- What it does: shuts a servo motor's encoder off from coolant spray (IP65) and carries the upright feedback receptacle.
- Base: the motor's rear bracket, whose back face is the datum. A collar 79.6 mm across and 4 high stands on it. Four M4 threads lie at 49.5 mm radius, at 45°. A 1 mm nitrile gasket must be squeezed to 0.8 mm.
- Inside: encoder 64 mm across, ending 33 mm behind the datum; its spring, 4 mm behind the datum, is 79 mm across its two screwed pads.
- Receptacle: 38.1 mm square flange, M3 screws on a 29.4 mm square, rear barrel 28.6 mm across and 7 long, solder cups reaching 11 below the flange, O-ring 30 × 2. Its axis is 32 mm behind the datum. Keep 10 mm between cups and encoder for the wires.
- Room: 60 mm behind the datum, 130 mm wide.
- 6,000 a year.

A deep cup with a flat pad and four ears is a natural die casting, in A380 with 3.5 mm walls and 1° of outside draft. It is 87 mm across at the mouth, which leaves an 80 mm bore to slip over the collar. The 51.5 mm length clears the receptacle's barrel behind its axis.

I put the pad 60 mm above the motor's axis. The solder cups then end at 49 mm, 17 mm clear of the encoder. The pad is milled flat, with a 30 mm bore for the barrel and a recess 35 mm across and 1.6 deep that squeezes the 2 mm O-ring by 20%.

The pad's corners stay 8 mm thick, so the M3 holes end blind and no water gets in along the screws. Each ear has a foot 0.8 mm high. The feet take the screws' force and set the gasket's squeeze, so overtightening can't crush it.

CAD program (CadQuery, mm):

```python
"""Encoder cover, built about the motor's axis with Z to the rear and Y up.

z = 0 is the cover's rim, 0.8 behind the bracket's back face. COVER_AT and FEEDBACK_AT count from the motor's front mounting face.
"""

from math import cos, radians, sin, tan
import cadquery as cq

STOCK = 0.5
DRAFT_IN = 3
CLEAR = {2: 2.2, 2.5: 2.7, 3: 3.4, 4: 4.5, 5: 5.5}
PITCH = {2: 0.4, 2.5: 0.45, 3: 0.5, 4: 0.7, 5: 0.8}
GASKET_GAP = 0.8
FLANGE_T = 14
HOUSING_L = 150
HOUSING_END = FLANGE_T + HOUSING_L
BRACKET_T = 6
COVER_AT = HOUSING_END + BRACKET_T + GASKET_GAP
COVER_L, COVER_D, COVER_DRAFT, COVER_EDGE = 51.5, 87, 1, 1.2
PAD_W, PAD_H = 43, 60
COVER_WALL, COVER_END_T, PAD_CORNER, PAD_CHANNEL = 3.5, 3, 8, 23
EAR_R, EAR_D, EAR_T, EAR_FOOT_D = 49.5, 11, 5, 9
FEEDBACK_AT = 202
SHELL_HOLES = 29.4
SHELL_SEAT = 30
SHELL_RECESS_D = 35
SHELL_RECESS = 1.6


def polar(r, angle):
    return r * cos(radians(angle)), r * sin(radians(angle))


def tap_drill_depth(size, depth):
    return depth + 2 * PITCH[size]


def tapped_hole(size, depth):
    """The room of a blind tapped hole that runs down from z = 0."""
    core, floor = (size - PITCH[size]) / 2, tap_drill_depth(size, depth)
    return (
        cq.Workplane("XZ")
        .polyline([(0, 0), (size / 2, 0), (size / 2, -depth), (core, -depth), (core, -floor), (0, -floor - core * tan(radians(20)))])
        .close()
        .revolve(360, (0, 0, 0), (0, 1, 0))
    )


EAR_HOLES = [polar(EAR_R, 45 + 90 * k) for k in range(4)]
SHELL_SCREWS = [(i * SHELL_HOLES / 2, j * SHELL_HOLES / 2) for i, j in ((-1, -1), (1, -1), (1, 1), (-1, 1))]
SHELL_TAP = 5.2


def cover_outline(top):
    return (
        cq.Sketch()
        .circle(COVER_D / 2)
        .push([(0, top / 2)])
        .rect(PAD_W, top)
        .reset()
        .clean()
    )


def cover_room():
    """The cover's mouth; the pad's corners stay full for its blind screw holes."""
    return (
        cq.Sketch()
        .circle(COVER_D / 2 - COVER_WALL)
        .push([(0, (PAD_H - PAD_CORNER) / 2)])
        .rect(PAD_W - 2 * COVER_WALL, PAD_H - PAD_CORNER)
        .reset()
        .push([(0, (PAD_H - COVER_WALL) / 2)])
        .rect(PAD_CHANNEL, PAD_H - COVER_WALL)
        .reset()
        .clean()
    )


def cover_casting():
    body = (
        cq.Workplane("XY")
        .placeSketch(cover_outline(PAD_H + STOCK + COVER_L * tan(radians(COVER_DRAFT))))
        .extrude(COVER_L, taper=COVER_DRAFT)
        .faces(">Z")
        .edges()
        .fillet(COVER_EDGE)
    )
    ears = (
        cq.Workplane("XY")
        .polarArray(EAR_R - EAR_D / 2, 45, 360, 4)
        .slot2D(2 * EAR_D, EAR_D)
        .extrude(EAR_T, taper=DRAFT_IN)
    )
    room = (
        cq.Workplane("XY")
        .placeSketch(cover_room())
        .extrude(COVER_L - COVER_END_T, taper=1.4)
        .faces(">Z")
        .edges()
        .fillet(0.9)
    )
    # bare feet take the screws' force and limit the gasket's squeeze
    feet = cq.Workplane("XY").pushPoints(EAR_HOLES).circle(EAR_FOOT_D / 2).extrude(-GASKET_GAP, taper=10)
    return body.union(ears).cut(room).union(feet)


pad = cq.Plane(origin=(0, PAD_H, FEEDBACK_AT - COVER_AT), xDir=(0, 0, 1), normal=(0, 1, 0))
shell_tap = tapped_hole(3, SHELL_TAP).val()

cover = (
    cover_casting()
    .cut(cq.Workplane(pad).rect(200, 200).extrude(10))
    .cut(cq.Workplane(pad).circle(SHELL_SEAT / 2).extrude(-PAD_CORNER - 2))
    .cut(cq.Workplane(pad).circle(SHELL_RECESS_D / 2).extrude(-SHELL_RECESS))
    .cut(cq.Workplane(pad).pushPoints(SHELL_SCREWS).eachpoint(lambda loc: shell_tap.moved(loc), True))
    .copyWorkplane(cq.Workplane("XY", origin=(0, 0, EAR_T)))
    .pushPoints(EAR_HOLES)
    .hole(CLEAR[4])
)

result = cover
```
